This is the driven belt pulley for a robot's wrist-bend axis. It bolts to the hollow input shaft of a strain-wave reducer.

Measure from the reducer's rear face. The shaft's end stands 6 mm out, 42 mm in diameter with a 29 mm bore, and has six M3 threads on a 35.5 mm circle. The belt is a 5 mm round-tooth type, 9 mm wide, and its middle runs 7.75 mm from that face. The motor's pulley has 36 teeth and flanges on both sides, and the drive is 1:1. The belt is fitted last, from the outer side, with your part already in place.

Torque peaks at 3.8 N m, at up to 5,000 rpm. It runs in a closed, dry cover. 300 a year.

A 1:1 drive means 36 teeth, or 57.3 mm pitch diameter. I turn the blank from 6061-T6 for low inertia and mill the grooves. At this diameter 3.8 N m is only 133 N of belt pull, which aluminium teeth carry. The belt needs a radius of about 0.4 mm at the grooves' mouths: left sharp, the 72 edges would cut into the rounded roots of its teeth. So each edge is rounded to 0.4 mm.

The belt has to run almost over the shaft's end, so the pulley is a ring that sits on it. A recess of 42 mm, 5 mm deep, centres it and leaves 1 mm to the reducer. Six M3 screws pass through the 7 mm web. Each carries about 3.8 / 0.01775 / 6 ≈ 36 N, easily held by friction.

The toothed face is 10.5 mm wide for the 9 mm belt. There is one flange, 62 mm across, on the reducer's side. The outer side stays open so that the belt slides on, and the motor's flanged pulley keeps it in line. The 29 mm bore continues that of the shaft.

The part in FreeCAD (millimetres):

```python
"""J5 pulley, the driven pulley of the wrist-bend axis.

z = 0 is its flanged face, 1 mm out from the reducer's rear face; z runs away from the reducer.
"""

import math
import FreeCAD as App
import Part
from FreeCAD import Vector

CLEAR = {3: 3.4}
BORE, IN_D, IN_PCD, IN_SCREW = 29, 42, 35.5, 3
BELT_PITCH = 5
BELT_LAND = 0.572
PULLEY_N = 36
GROOVE_D = 3.2
GROOVE_DEPTH = 2.2
MOUTH_R = 0.4
PULLEY_RIM = 2.4
PULLEY_FLANGE = 1.5
TEETH_Z = (20.5, 31)
RING_RECESS = 5
RING_PULLEY_H = PULLEY_FLANGE + TEETH_Z[1] - TEETH_Z[0]


def polar(r, angle):
    return r * math.cos(math.radians(angle)), r * math.sin(math.radians(angle))


def ring(pcd, count, start=0):
    return [polar(pcd / 2, start + 360 * k / count) for k in range(count)]


def turned(profile):
    """Revolves the half section (r, z) about the z axis."""
    points = [Vector(r, 0, z) for r, z in profile]
    face = Part.Face(Part.makePolygon(points + points[:1]))
    return face.revolve(Vector(0, 0, 0), Vector(0, 0, 1), 360)


def pitch_r(teeth):
    return teeth * BELT_PITCH / (2 * math.pi)


def groove_outline(teeth, angle):
    """One groove for an HTD 5M belt, at this angle from +x, and the land that follows it."""
    tip = pitch_r(teeth) - BELT_LAND
    half = GROOVE_D / 2
    root = tip - GROOVE_DEPTH + half

    # the grooves' mouths, on which the rounded roots of the belt's teeth ride
    v = half + MOUTH_R
    u = math.sqrt((tip - MOUTH_R) ** 2 - v ** 2)
    outward = Vector(u, v, 0).normalize()
    middle = Vector(u, v, 0) + (outward + Vector(0, -1, 0)).normalize() * MOUTH_R
    land = outward * tip

    turn = App.Rotation(Vector(0, 0, 1), angle)
    following = App.Rotation(Vector(0, 0, 1), angle + 360 / teeth)

    def at(x, y):
        return turn.multVec(Vector(x, y, 0))

    return [
        Part.Arc(at(land.x, -land.y), at(middle.x, -middle.y), at(u, -half)).toShape(),
        Part.LineSegment(at(u, -half), at(root, -half)).toShape(),
        Part.Arc(at(root, -half), at(root - half, 0), at(root, half)).toShape(),
        Part.LineSegment(at(root, half), at(u, half)).toShape(),
        Part.Arc(at(u, half), at(middle.x, middle.y), at(land.x, land.y)).toShape(),
        Part.Arc(at(land.x, land.y), at(*polar(tip, 180 / teeth)), following.multVec(Vector(land.x, -land.y, 0))).toShape(),
    ]


def toothed_rim(teeth, z):
    """The toothed rim from z up; its grooves start half a pitch from +x."""
    edges = []
    for k in range(teeth):
        edges += groove_outline(teeth, (k + 0.5) * 360 / teeth)
    rim = Part.Face(Part.Wire(edges)).extrude(Vector(0, 0, TEETH_Z[1] - TEETH_Z[0]))
    return rim.translated(Vector(0, 0, z))


teeth = PULLEY_N
rim = round(pitch_r(teeth) + PULLEY_RIM)
flange = turned([(0, 0), (rim - 0.3, 0), (rim, 0.3), (rim, PULLEY_FLANGE), (0, PULLEY_FLANGE)])
pulley = flange.fuse(toothed_rim(teeth, PULLEY_FLANGE)).removeSplitter()

# recess and bore, with their chamfers
pulley = pulley.cut(turned([
    (0, 0),
    (IN_D / 2 + 0.5, 0),
    (IN_D / 2, 0.5),
    (IN_D / 2, RING_RECESS),
    (BORE / 2, RING_RECESS),
    (BORE / 2, RING_PULLEY_H - 0.5),
    (BORE / 2 + 0.5, RING_PULLEY_H),
    (0, RING_PULLEY_H),
]))

# screw holes, through to the recess
depth = RING_PULLEY_H - RING_RECESS + 0.1
holes = [Part.makeCylinder(CLEAR[IN_SCREW] / 2, depth, Vector(x, y, RING_PULLEY_H - depth)) for x, y in ring(IN_PCD, 6)]
pulley = pulley.cut(holes)

result = pulley.removeSplitter()
Part.show(result)
```
